- Job: in a vacuum oven, hold the top of the cool door pillar back against the weight of the open door, by linking it to the hot chamber.
- Datum: the axis of an M6 weld stud where it leaves the pillar's flat rear face. The stud points rearward; its root flange is 7.5 mm across and 0.7 thick.
- Other end: an M5 tapped hole, axis vertical, in the flat top of a 12 mm wide chamber rib. It lies 270.5 mm behind the pillar's face, 46 mm inboard and 19 mm below the stud.
- Load: 160 N, pulling the pillar forward.
- The rib runs up to 220 K hotter than the pillar and rises 1.2 mm as it heats. The link may pass at most 2 W.
- The pillar must be adjustable by 1.5 mm fore and aft.
- Soft insulation lies above; the roof is 30 mm over the stud.
- 600 a year.

The tie has to be strong in pull, poor at carrying heat, and soft up and down. A long strap of stainless 304 does all three. I laser it from 3 mm sheet and bend up one leg.

- **Section 20 x 3 mm.** Heat flow is 16 × 60 × 10⁻⁶ × 220 / 0.27 = 0.8 W.
- **Leg 29 mm high.** It lies on the pillar's rear face. The pull acts 17.5 mm below the stud, so bending beside the stud's hole, where 12 mm of width remains, is at most 160 × 17.5 / 18 = 156 MPa, below yield.
- **Straight for the first 30 mm, then angled** to reach 46 mm inboard. The straight part keeps the bend square to the strap's edges.
- **8 mm hole** in the leg, so it seats over the stud's flange.
- **Slot 9 x 5.5 mm** at the rib, running fore and aft: 2 mm of setting each way.

The thin strap flexes as the rib rises.

CAD program (CadQuery, mm):

```python
"""Pillar tie. Holds the pillar's top against the open door's weight, and the cabinet's corner against a push. It is long, so it passes under 1 W and lets the chamber rise.
The origin lies on the pillar's rear face, 19 mm below the stud's axis; x points inboard, y forward and z up."""

import cadquery as cq

WIDTH, DEPTH, HEIGHT = 635, 584, 520
CLEAR = {4: 4.5, 5: 5.5, 6: 6.6}
FRAME_T = 1.5
CHAMBER_X = (HEIGHT - WIDTH) / 2
BORE = 356
WALL = 5
SHELL = BORE + 2 * WALL
RIB_H = 25
RIB_Y = 292
RIBBED = SHELL + 2 * RIB_H
STAY_W = 20
STAY_TAP = 20
STAY_SLOT = 9
PILLAR_W = 40
PILLAR_DEEP = 20
PILLAR_INSET = 6
PILLAR_X, PILLAR_Y = (PILLAR_W - WIDTH) / 2 + PILLAR_INSET, DEPTH - FRAME_T - PILLAR_DEEP
TIE_T, TIE_LEG, TIE_KNEE, TIE_STUD_H, TIE_HOLE = 3, 29, 30, 19, 8
TIE_END = (CHAMBER_X - RIBBED / 2 + STAY_TAP - PILLAR_X, RIB_Y - PILLAR_Y)

knee, end = cq.Vector(0, -TIE_KNEE, 0), cq.Vector(*TIE_END, 0)
outer = 2 * TIE_T

flange = (
    cq.Workplane("YZ")
    .moveTo(-TIE_KNEE, 0)
    .lineTo(-outer, 0)
    .tangentArcPoint((0, outer), relative=False)
    .lineTo(0, TIE_LEG)
    .lineTo(-TIE_T, TIE_LEG)
    .lineTo(-TIE_T, outer)
    .tangentArcPoint((-outer, TIE_T), relative=False)
    .lineTo(-TIE_KNEE, TIE_T)
    .close()
    .extrude(STAY_W / 2, both=True)
)

arm = (
    cq.Workplane(cq.Plane(origin=(knee + end) / 2, xDir=end - knee, normal=(0, 0, 1)))
    .slot2D((end - knee).Length + STAY_W, STAY_W)
    .extrude(TIE_T)
)

# lets the pillar be set fore and aft
slot = cq.Workplane("XY", origin=end).slot2D(STAY_SLOT, CLEAR[5], 90).extrude(TIE_T)

# clears the stud's flange
stud_hole = cq.Workplane("XZ", origin=(0, 0, TIE_STUD_H)).circle(TIE_HOLE / 2).extrude(TIE_T)

result = flange.union(arm).cut(slot).cut(stud_hole)
```
